Two worm drives in a prosthetic thumb each need their gearmotor fixed to a housing. Work from the shaft axis.

The motor is 12 mm across, with a 5 mm pilot and M1.6 threads 4.6 mm to either side. The housing's end face is 15.1 mm wide and runs from 3.9 mm below the axis to 8.5 mm above it. It has two M1.6 threads 6.4 mm above the axis, 4.4 mm to either side; their screw heads are 3.2 mm across. The shaft already runs in two bushes of the housing, which take all thrust, so the motor must be free to find its own centre. The motor's screws go in from the housing side, and nothing may stand out there.

Torque is 0.13 N m. Space along the shaft is short, and a rubber sleeve passes the corners. 600 a year.

With only torque to carry, a flat plate will do: 0.13 N m across 8.8 mm is 15 N a screw. It is cut by laser from 1.5 mm stainless 304; then the pilot is reamed and the holes are sunk.

The plate measures 15.1 × 12.7 mm, which is the housing's face and 0.3 mm more at its lower edge, with 3 mm off each corner for the sleeve. The motor's two screws are countersunk 0.7 mm deep on the housing side, so the plate lies flat.

The two housing screws pass 1.8 mm holes. That play lets the shaft centre the motor in the bushes before they are tightened; a tight fit would force the shaft sideways. Their heads sit beside the motor and clear its body by 0.17 mm when centred, and still by 0.07 mm when the play of 0.1 mm to each side is used up toward them.

The model, in FreeCAD:

```python
"""Motor flange.

The shaft axis stands at x = 13.6, y = 0, and +X is up. The housing side is z = 0, the motor's side z = 1.5.
"""

import FreeCAD as App
import Part
from FreeCAD import Vector

LINK_T = 1.5
MOTOR_HOLES = 4.6
PILOT_D = 5
WORM_MODULE = 0.6
WHEEL_TEETH = 32
WORM_PITCH_D = 8
WORM_CENTRES = (WORM_PITCH_D + WORM_MODULE * WHEEL_TEETH) / 2
CAGE_OUT = 7.55
CAGE_FLOOR = 9.7
CAGE_BACK = 22.1
CAGE_BEVEL = 3
FLANGE_SCREWS = [(20, 4.4), (20, -4.4)]


def bore(d, start, way, depth):
    return Part.makeCylinder(d / 2, depth, start, way)


def sunk_hole(d, start, way, depth):
    """Clearance hole and 90 degree seat for a countersunk screw of size d."""
    r = SUNK_HEAD[d] / 2
    return bore(CLEARANCE[d], start, way, depth).fuse(Part.makeCone(r, d / 2, r - d / 2, start, way))


CLEARANCE = {1.6: 1.8, 2: 2.2, 2.5: 2.7, 3: 3.4}
SUNK_HEAD = {1.6: 3, 2: 4.48, 2.5: 5.6}

UP = Vector(0, 0, 1)

x0, x1 = CAGE_FLOOR - 0.3, CAGE_BACK
corners = [
    Vector(x0 + CAGE_BEVEL, -CAGE_OUT, 0),
    Vector(x1 - CAGE_BEVEL, -CAGE_OUT, 0),
    Vector(x1, -CAGE_OUT + CAGE_BEVEL, 0),
    Vector(x1, CAGE_OUT - CAGE_BEVEL, 0),
    Vector(x1 - CAGE_BEVEL, CAGE_OUT, 0),
    Vector(x0 + CAGE_BEVEL, CAGE_OUT, 0),
    Vector(x0, CAGE_OUT - CAGE_BEVEL, 0),
    Vector(x0, -CAGE_OUT + CAGE_BEVEL, 0),
]
flange = Part.Face(Part.makePolygon(corners + corners[:1])).extrude(Vector(0, 0, LINK_T))
flange = flange.cut(bore(PILOT_D, Vector(WORM_CENTRES, 0, 0), UP, LINK_T))
for side in (1, -1):
    flange = flange.cut(sunk_hole(1.6, Vector(WORM_CENTRES, side * MOTOR_HOLES, 0), UP, LINK_T))
for x, y in FLANGE_SCREWS:  # their play lets the shaft centre the motor in the bushes
    flange = flange.cut(bore(CLEARANCE[1.6], Vector(x, y, 0), UP, LINK_T))

result = flange.removeSplitter()
Part.show(result)
```
